An outdoor robot's computer and control electronics stand upright across its front, on one carrier. It is held by six rubber mounts with M4 threads, on two posts 350 mm apart, at mid-height and 80 mm above and below. Cable bundles pass 189 mm either side of the centre. A deck lies 162 mm below the centre and a roof plate 141 mm above.

It carries a computer of 130 x 110 mm, 0.9 kg and 40 W; a steering driver of 66 x 44; a radio receiver of 70 x 40; an inertial unit of 30 x 30; and a 130 x 90 circuit board on M3 standoffs. The four units have ears for M4 screws. Shocks reach 3 g. Everything is fitted and swapped from the front, since the load bay blocks the back. Ten a year, and the robot has to stay light.

All units screw on from the front, so the threads must be in the rack itself. It is one flat 5052 sheet, 370 x 190 x 3 mm, laser cut. That needs no tool and no bend, and its edges stop 4 mm short of the cable bundles. M4 clinch nuts pressed in from behind hold the four units. The board's standoffs go into M3 threads tapped in the sheet.

The computer and the board fill the upper part side by side, with the three small units below. At 3 g the load is about 50 N over six mounts, so stiffness is easy and weight is worth saving. Windows behind the computer, board, steering driver and radio, and two at one edge, take out about 40 % of the sheet, some 240 g. They also let air reach the backs of the units. Between the windows run continuous strips that carry every screw. An M4 clinch nut needs about 6.9 mm from its centre to an edge, or the sheet bulges and grips it less. Windows as wide as the steering driver and the radio would end 6 mm from the centres of those units' four clinch nuts, so they are 2 mm narrower than the units, 64 and 68 mm, which leaves 7 mm.

The model, in CadQuery:

```python
"""Data rack."""

import cadquery as cq

POST_Y = 175
PLATE_T = 3
CLINCH_D = {3: 4.2, 4: 5.4, 5: 6.4}
RACK_HALF = 185
RACK_HIGH = 95
MOUNTS_UP = (-80, 0, 80)
COMPUTER, STEER_DRIVER = (130, 110, 46, 11), (66, 44, 22, 5)
RADIO = (70, 40, 22, 1)
IMU = (30, 30, 14, 1)
EAR = 12
NUT_ROOM = 7  # from the middle of an M4 clinch nut to a window's edge
COMPUTER_AT, STEER_DRIVER_AT, RADIO_AT, IMU_AT, BOARD_AT = (-55, 25), (105, -62), (-85, -68), (5, -65), (98, 30)
BOARD = (130, 90)
BOARD_INSET = 5
SIDES = (-1, 1)


def plate(wide, high, r, u=0, v=0):
    """A flat piece with round corners on z = 0, its middle at u, v."""
    return (
        cq.Workplane("XY")
        .box(wide, high, PLATE_T, centered=(True, True, False))
        .edges("|Z")
        .fillet(r)
        .translate((u, v, 0))
    )


def ears(unit, u=0, v=0):
    """The screw holes of an electrical unit that stands at u, v."""
    long, wide = unit[:2]
    rows = (-wide / 2 + 10, wide / 2 - 10) if wide > 60 else (0,)
    return [(u + e * (long + EAR) / 2, v + row) for e in SIDES for row in rows]


DATA_UNITS = [(COMPUTER, COMPUTER_AT), (STEER_DRIVER, STEER_DRIVER_AT), (RADIO, RADIO_AT), (IMU, IMU_AT)]
DATA_SCREWS = [spot for unit, at in DATA_UNITS for spot in ears(unit, *at)]
BOARD_HOLES = [(e * (BOARD[0] / 2 - BOARD_INSET), s * (BOARD[1] / 2 - BOARD_INSET)) for e in SIDES for s in SIDES]
BOARD_SCREWS = [(BOARD_AT[0] + u, BOARD_AT[1] + v) for u, v in BOARD_HOLES]
MOUNTS = [(s * POST_Y, up) for s in SIDES for up in MOUNTS_UP]

result = plate(2 * RACK_HALF, 2 * RACK_HIGH, 8)

for d, spots in ((5, MOUNTS), (CLINCH_D[4], DATA_SCREWS), (3, BOARD_SCREWS)):
    result = result.faces(">Z").workplane(origin=(0, 0, PLATE_T)).pushPoints(spots).hole(d)

windows = [
    (104, 84, 8, *BOARD_AT),
    (120, 96, 8, *COMPUTER_AT),
    *((unit[0] + EAR - 2 * NUT_ROOM, unit[1], 8, *at) for unit, at in DATA_UNITS[1:3]),
    *((28, 68, 8, -151, s * 41) for s in SIDES),
]
for window in windows:
    result = result.cut(plate(*window))
```
